In a robot's forearm a drive swings the wrist through a crank and link, and the link's force, up to 1.2 kN both ways, tries to push the drive and the wrist's fork apart or together; this piece ties the two. The drive's fixed rings are 55 mm across and can be gripped from 4.5 to 25 mm behind its output face, in front of which the crank turns. The fork offers a flat seat 36 mm below the drive's axis, 44 mm wide, with two 4.5 mm screw holes 16 mm to each side of the middle and 9 mm behind the output face, reached from below; wires pass over the drive 35 mm from its axis, and 40 pieces are needed a year.

The force should go straight from drive to fork, so I put a closed ring round the drive and give it a flat foot. It is milled from 6061-T6 plate, 8 mm thick, and the ring is bored to 55.04 mm. That slides over the drive, yet supports the ring all round against bending.

The outside radius is 31.5 mm, which leaves a 4 mm wall and 3.5 mm to the wires. In tension both sides of the ring share the load: 1,200 N over 2 × 4 × 8 mm² is about 19 MPa.

The sides run along tangents to a foot 44 mm wide, as wide as its seat. Two M4 threads, 8 mm deep, enter it from below. At 16 mm from the middle there are over 13 mm of metal up to the bore, so they stay blind.

The part in build123d (millimetres):

```python
"""Wrist stay. A ring round the swing drive's reducer: it takes the link's force from the fork straight back to the drive.
The origin is on the drive's axis at the ring's mid-thickness, 9 mm behind the output face; z runs along the axis, and y up, away from the fork."""

import math
from collections import namedtuple
from build123d import *

FOREARM = 268
FOREARM_BEHIND = 26
Core = namedtuple("Core", "name bearing seal nose flat seat bore tube tube_bore pilot shield set_screw brake disc posts board_d board_t board_pcd board_m board_screw plug_in plug_out")
SMALL = Core("small", (12, 21, 5), (18, 3), 11, 0.4, 14, 9, 8, 6, 14, 3, (3, 5), 5, 1.3, 8.8, 42, 1.2, 35, 2, 12, 13.5, 12)      # bearing 6801
Size = namedtuple("Size", "n core d length gear race cup wave out_d out_pcd out_m ring_pcd ring_m ring_screw ring_depth count stator_d rotor_d stator_l bay ratio rated peak brake")
SIZE_14 = Size(14, SMALL, 55, 61, 25, 11, 35, 6, 31, 25, 3, 49, 3, 25, 7, 4, 38, 23, 12, 43, 100, 5.4, 19, "light")
SIZE_20 = Size(20, SMALL, 70, 70, 30, 14, 50, 8, 46, 32, 4, 62, 4, 35, 12, 6, 50, 29, 16, 54, 160, 28, 64, "small")
SLIP = 0.04
Flange = namedtuple("Flange", "pcd m count depth bore spigot")      # depth: of the threads that it is screwed to


def output(s):
    return Flange(s.out_pcd, s.out_m, s.count, 2 * s.out_m + 1, s.core.pilot, 0)


def rear(s):
    return Flange(s.ring_pcd, s.ring_m, s.count, s.ring_depth, 24, s.bay)


Bracket = namedtuple("Bracket", "cheek foot radius thick drop foot_t reach offset neck pad span stub tail way cove", defaults=(0, False, 0, 6, 0))
ELBOW_FORK = Bracket(output(SIZE_20), rear(SIZE_14), 35, 7, 38, 8, 38, -FOREARM_BEHIND, 20, 29.5, span=78)
FOREARM_FRAME = Bracket(rear(SIZE_14), output(SIZE_14), 27.5, 9, 50, 11, 33, 0, 20, 22, tail=48, cove=18)
SWING_AT = ELBOW_FORK.drop + ELBOW_FORK.foot_t + SIZE_14.length + FOREARM_FRAME.foot_t + FOREARM_FRAME.drop      # swing drive below the elbow
LINK_L = FOREARM - SWING_AT
BRIDGE_T = 12
BRIDGE_W = 22
STAY_T = 8
STAY_R = 31.5
STAY_SCREW = 16
STAY_THREAD = 8
PITCH = {2: 0.4, 2.5: 0.45, 3: 0.5, 4: 0.7, 5: 0.8, 6: 1, 8: 1.25}
DOWN = (Align.CENTER, Align.CENTER, Align.MAX)


def frame(origin, z, y=None):
    """A place with its z and y along these directions."""
    z = Vector(z).normalized()
    return Plane(origin, z_dir=z).location if y is None else Plane(origin, Vector(y).cross(z), z).location


def polar(r, angle):
    return r * math.cos(math.radians(angle)), r * math.sin(math.radians(angle))


def drilled(d, depth):
    Cylinder(d / 2, depth, align=DOWN, mode=Mode.SUBTRACT)


def tapped(m, depth, through=False):
    drilled(m, depth)
    if not through:
        drilled(m - PITCH[m], depth + 2 * PITCH[m])


def lobe(radius, *bases):
    """A disc that runs out along its tangents to each base, a pair of corners taken anticlockwise."""
    with BuildSketch() as sketch:
        Circle(radius)
        for first, second in bases:
            touch = [polar(radius, math.degrees(math.atan2(y, x) + way * math.acos(radius / math.hypot(x, y)))) for (x, y), way in ((first, -1), (second, 1))]
            Polygon((0, 0), touch[0], first, second, touch[1], align=None)
    return sketch.sketch


FORK_TOP = LINK_L - FOREARM_FRAME.tail + BRIDGE_T      # above the wrist's centre


def stay_outline():
    return lobe(STAY_R, [(-BRIDGE_W, FORK_TOP - LINK_L), (BRIDGE_W, FORK_TOP - LINK_L)])


with BuildPart() as stay:
    extrude(stay_outline(), STAY_T / 2, both=True)
    Cylinder((SIZE_14.d + SLIP) / 2, STAY_T, mode=Mode.SUBTRACT)
    with Locations(*[frame((x, FORK_TOP - LINK_L, 0), (0, -1, 0)) for x in (-STAY_SCREW, STAY_SCREW)]):
        tapped(4, STAY_THREAD)

result = stay.part
```
